Between a robot thumb's root and its tip sits this segment, 500 a year, which must pass 2 N m from a worm wheel to the tip. From the root axis, with z toward the tip and y toward the back, a carrier 14.92 mm wide stands between its arms on a 4 mm shaft 18 mm long; the wheel offers a flat at z 3 with an M3 thread at y 3.9, and a wall at z 5.4 must land on the carrier as the opening stop. The tip's tongue, 10.72 mm wide over its bushes, turns on a 3 mm pin 19 mm long at z 41, a coupling link up to 8 mm wide crosses inside from y −7.8, z −1.4 to y 7.2, z 39 beside a flat sensor lead, the tip's spring leans a leg on the segment at y 7, z 27.7, the pins are closed by 7.6 mm rings, and a rubber cuff round the segment needs a positive hold near z 21.

Two forks back to back, with a free way through the middle, make a hollow shape with accurate cross bores. I mill it from 7075-T6.

The lower fork is 15 mm wide for the carrier. Behind the link a bridge remains, and a seat 6.6 mm wide under it rests on the wheel's flat. A load that opens the thumb presses seat and flat together; the M3 screw, through a 3.2 mm hole, keeps out play the other way.

The front is open to 16 mm above the root axis, so the segment can close over the carrier. Above the bridge a channel of 10.9 × 11.8 mm passes link and lead, and its sides become the upper fork, with 0.18 mm of play to the tongue. The channel's back wall, whole from z 25.5 to 30.6, takes the spring's leg.

Recesses 7.8 mm across seat the rings at all four pin ends. Three 9 mm holes, one on each side and one in the back, take studs of the cuff and also save weight. The outside swells to 22.4 mm wide.

CAD program (CadQuery, mm):

```python
"""Thumb segment."""

import math
import cadquery as cq

THUMB_L = 41
WHEEL_FLAT = 3
WHEEL_SCREW_Y = 3.9
WHEEL_SCREW_HOLE = 3.2
SHAFT_D = 4
PIN_D = 3
FORK_W, FORK_R = 15, 5.5
SHAFT_L = 18
THUMB_PIN_L = 19
RING_D = 7.6
TONGUE_GAP = 10.9
CAVITY_Y, CAVITY_R = (-4.8, 7), 3.1
BRIDGE_Y, BRIDGE_TOP, SEAT_W, SEAT_Y = 1.2, 11, 6.6, 6.3  # the bridge behind the link, and the wheel's seat under it
ARCH_R = 6.5
THUMB_ARCH = 16
BACK_WALL = 5.4
THUMB_NOTCH = (6.9, 10.4)
NOTCH_R = 2.6
THUMB_CHEEK_SLOPE = (13.6, -7.6)
THUMB_ROWS = [(-7, 9.5, -7.8, 8.5, 3.8), (2, 9.5, -7.8, 8.6, 3.8), (13, 10.3, -7.4, 11.5, 3.2), (26, 11.2, -6.4, 13.6, 2.7), (38, 11.2, -5.7, 13.1, 2.7), (48, 11.1, -5.5, 12.9, 2.7)]
THUMB_HOLE_D, THUMB_HOLE_Y, THUMB_HOLE_Z = 9, 2, 21  # three holes under the rubber cuff take its studs


def sin(angle):
    return math.sin(math.radians(angle))


def cos(angle):
    return math.cos(math.radians(angle))


def even(rows, count):
    """Rows at even steps, on curves that pass through the given ones and never overshoot them."""
    steps = [math.hypot(b[0] - a[0], max(abs(v - u) for u, v in zip(a[1:4], b[1:4]))) for a, b in zip(rows, rows[1:])]
    rates = [[(v - u) / h for u, v in zip(a, b)] for a, b, h in zip(rows, rows[1:], steps)]
    slopes = [rates[0], *([2 * p * q / (p + q) if p * q > 0 else 0 for p, q in zip(a, b)] for a, b in zip(rates, rates[1:])), rates[-1]]
    out = []
    for i in range(count):
        s, k = i * sum(steps) / (count - 1), 0
        while k < len(steps) - 1 and s > steps[k]:
            s, k = s - steps[k], k + 1
        t, h = s / steps[k], steps[k]
        out.append([(1 + 2 * t) * (1 - t) ** 2 * a + t * (1 - t) ** 2 * h * p + t * t * (3 - 2 * t) * b + t * t * (t - 1) * h * q
                    for a, b, p, q in zip(rows[k], rows[k + 1], slopes[k], slopes[k + 1])])
    return out


def spaced(fine, count):
    """Points at even distances along a fine line."""
    run = [0]
    for a, b in zip(fine, fine[1:]):
        run.append(run[-1] + (b - a).Length)
    points = [fine[0]]
    for k in range(1, count):
        s = run[-1] * k / count
        i = max(j for j, r in enumerate(run) if r <= s)
        points.append(fine[i] + (fine[i + 1] - fine[i]) * ((s - run[i]) / (run[i + 1] - run[i])))
    return [*points, fine[-1]]


def full(value, n):
    return math.copysign(abs(value) ** (2 / n), value) if abs(value) > 1e-9 else 0


def oval_points(half, y0, y1, n):
    """A closed section; n = 2 is an ellipse, 4 a rounded square."""
    return spaced([cq.Vector(half * full(sin(t), n), (y0 + y1) / 2 + (y1 - y0) / 2 * full(cos(t), n), 0) for t in range(361)], 24)[:-1]


def loop(points):
    return cq.Wire.assembleEdges([cq.Edge.makeSpline(points, periodic=True, parameters=list(range(len(points) + 1)))])


def limb(rows, count=12):
    return cq.Solid.makeLoft([loop([p + cq.Vector(0, 0, row[0]) for p in oval_points(*row[1:])]) for row in even(rows, count)])


def drilled(d, x, z, lead):
    """A cross hole with its lead-in at +x."""
    return (
        cq.Workplane("XZ", origin=(0, 0, z))
        .polyline([(x, 0), (x, d / 2 + lead), (x - lead, d / 2), (-x - 1, d / 2), (-x - 1, 0)])
        .close()
        .revolve(360, (0, 0), (1, 0))
    )


def first_segment(rows, length, arch, notch, slope, pin_l):
    back = max(row[3] for row in rows) + 1

    # Side outline: a round cheek at each pivot
    side = cq.Workplane("YZ", origin=(-FORK_W, 0, 0))
    outline = (
        side.polyline([
            (-FORK_R, 0), (FORK_R * cos(38), -FORK_R * sin(38)), (9.5, 3.6), (back + 1, 9),
            (back + 1, length + slope[1] - 1), (slope[0], length + slope[1]), (5 * cos(52), length + 5 * sin(52)),
            (-5, length), (-7, length - notch[0] - 1), (-10, length - notch[0] - 4), (-10, arch + 2), (-7.2, arch - 5),
        ])
        .close()
        .extrude(2 * FORK_W)
        .union(cq.Workplane("YZ", origin=(-FORK_W, 0, 0)).circle(FORK_R).extrude(2 * FORK_W))
        .union(cq.Workplane("YZ", origin=(-FORK_W, 0, length)).circle(5).extrude(2 * FORK_W))
    )
    segment = cq.Workplane(obj=limb(rows)).intersect(outline)

    # The arch over the carrier, and the fork with the wheel's seat in it
    segment = segment.cut(
        cq.Workplane(origin=(0, BRIDGE_Y - 20, -2 * arch))
        .box(FORK_W, 20, 3 * arch, centered=(True, False, False))
        .edges("|Y")
        .fillet(ARCH_R)
    )
    segment = segment.cut(
        cq.Workplane(origin=(0, 0, BACK_WALL - 20)).box(FORK_W, 2 * back, 20, centered=(True, True, False))
    )
    segment = segment.union(
        cq.Workplane(origin=(0, BRIDGE_Y, WHEEL_FLAT))
        .box(SEAT_W, SEAT_Y - BRIDGE_Y, BACK_WALL - WHEEL_FLAT, centered=(True, False, False))
    )
    segment = segment.cut(
        cq.Workplane(origin=(0, WHEEL_SCREW_Y, 0)).circle(WHEEL_SCREW_HOLE / 2).extrude(BRIDGE_TOP)
    )

    # The way for link and lead, and the fork for the tongue
    segment = segment.cut(
        cq.Workplane(origin=(0, sum(CAVITY_Y) / 2, BRIDGE_TOP))
        .box(TONGUE_GAP, CAVITY_Y[1] - CAVITY_Y[0], length, centered=(True, True, False))
        .edges("|Z")
        .fillet(CAVITY_R)
    )
    for below, y in zip(notch, (-back, 0)):
        segment = segment.cut(
            cq.Workplane(origin=(0, y, length - below))
            .box(TONGUE_GAP, back, 20, centered=(True, False, False))
            .edges("|Y")
            .fillet(NOTCH_R)
        )

    # Pivots
    for d, x, z in ((SHAFT_D, SHAFT_L / 2, 0), (PIN_D, pin_l / 2, length)):
        segment = segment.cut(drilled(d, x, z, 0.3))
        for way in (1, -1):
            segment = segment.cut(
                cq.Workplane("YZ", origin=(way * x, 0, z)).circle(RING_D / 2 + 0.1).extrude(way * 5)
            )
    return segment


segment = first_segment(THUMB_ROWS, THUMB_L, THUMB_ARCH, THUMB_NOTCH, THUMB_CHEEK_SLOPE, THUMB_PIN_L)
hole_depth = FORK_W - TONGUE_GAP / 2 + 1
for way in (1, -1):
    segment = segment.cut(
        cq.Workplane("YZ", origin=(way * FORK_W, THUMB_HOLE_Y, THUMB_HOLE_Z))
        .circle(THUMB_HOLE_D / 2)
        .extrude(-way * hole_depth)
    )
segment = segment.cut(
    cq.Workplane("XZ", origin=(0, FORK_W, THUMB_HOLE_Z)).circle(THUMB_HOLE_D / 2).extrude(hole_depth)
)

result = segment
```
